A slope mower's frame has one long member on each side. It carries the track unit, the cutter's lift, the fuel tank and the cabinet. Distances are from its rear end, along its middle line.

- Length 995 mm. The front end meets a tube of the same section that turns 45° inward.
- Track unit: horizontal M12 bolts at 65, 105, 922 and 965, in welded sleeves of 20 mm outside diameter.
- Lift levers: horizontal pivot sleeves, 21.9 mm outside, at 470 and 850. The levers straddle the member with 52 mm between them.
- Tank and lift guide: upright M8 bolts at 198.5, 250.5, 645 and 689, in 14 mm welded sleeves.
- A 40 mm square post stands on top at 300. An actuator pushes it lengthwise with 3 kN, 184 mm above the member's middle.
- Outdoors, wet grass and mud. 100 a year.

The actuator sets the bending: 3 kN x 184 mm = 552 N m. I take a 40 x 60 x 3 mm S235 tube standing on edge. Its weakest section near the post is at the tank's bolts. Counting the welded sleeves there as nothing, 6.3 cm³ is left, and the stress is 88 MPa even if the whole moment goes one way.

The 40 mm width leaves 6 mm to the levers on each side. The pivot holes, 22 mm, go through the upright walls at mid-height, where bending stresses them least.

The tube is sawn to length and drilled through both walls in a jig. The front is cut at 22.5°, half the turn, so that both tubes meet on equal faces. Bolt holes are 20.2 and 14.2 mm, 0.2 mm over their sleeves; the sleeves let the bolts be tightened without crushing the walls.

CAD program (CadQuery, mm):

```python
"""Side rail. It lies along x, front toward -x, and its rear end is at x = 620: a place d from the rear end is at x = 620 - d. Names with _Y are places along this x."""

from math import radians, tan
import cadquery as cq

SIDES = (-1, 1)  # toward the front and toward the rear, for the two bolts of a pair
FRAME_TUBE = (40, 60, 3, 5)
FRONT_Y = -475
REAR_Y = 620
CORNER = 100
MITRE = 22.5
LEG_BOLT_Y = (-345, -302, 515, 555)
CRUSH_TUBE = {12: (20, 3), 8: (14, 2.5)}  # welded through the frame at its bolts: diameter, wall
CRUSH_HOLE = {d: size[0] + 0.2 for d, size in CRUSH_TUBE.items()}
PIVOT_Y = (-230, 150)
SLEEVE_D = 22
GUIDE_Y = -47
GUIDE_BOLT = 22
TANK_FRONT = 349
TANK_BACK = 442
TANK_Y = (TANK_FRONT + TANK_BACK) / 2
TANK_BOLT = 26


def hollow(size, start, end):
    """A rectangular tube along x, from start to end."""
    w, h, wall, r = size
    section = cq.Workplane("YZ", origin=(start, 0, 0))
    outer = section.rect(w, h).extrude(end - start).edges("|X").fillet(r)
    inner = section.rect(w - 2 * wall, h - 2 * wall).extrude(end - start).edges("|X").fillet(r - wall)
    return outer.cut(inner)


def mitre(x, angle, way):
    """What a saw cut through x takes away on the side way."""
    slant = 50 * tan(radians(angle))
    return (
        cq.Workplane("XY", origin=(0, 0, -50))
        .polyline([(x - slant, -50), (x + slant, 50), (x + way * 60, 50), (x + way * 60, -50)])
        .close()
        .extrude(100)
    )


def bores(spots, d, plane="XY"):
    """Cylinders of diameter d at spots, through the rail across plane."""
    return cq.Workplane(plane).pushPoints(spots).circle(d / 2).extrude(40, both=True)


RAIL_HOLES = [*(GUIDE_Y + s * GUIDE_BOLT for s in SIDES), *(TANK_Y + s * TANK_BOLT for s in SIDES)]
RAIL_START = FRONT_Y + CORNER


def make_side_rail():
    return (
        hollow(FRAME_TUBE, RAIL_START - 20, REAR_Y)
        .cut(mitre(RAIL_START, MITRE, -1))
        .cut(bores([(y, 0) for y in LEG_BOLT_Y], CRUSH_HOLE[12], "XZ"))
        .cut(bores([(y, 0) for y in PIVOT_Y], SLEEVE_D, "XZ"))
        .cut(bores([(y, 0) for y in RAIL_HOLES], CRUSH_HOLE[8]))
    )


result = make_side_rail()
```
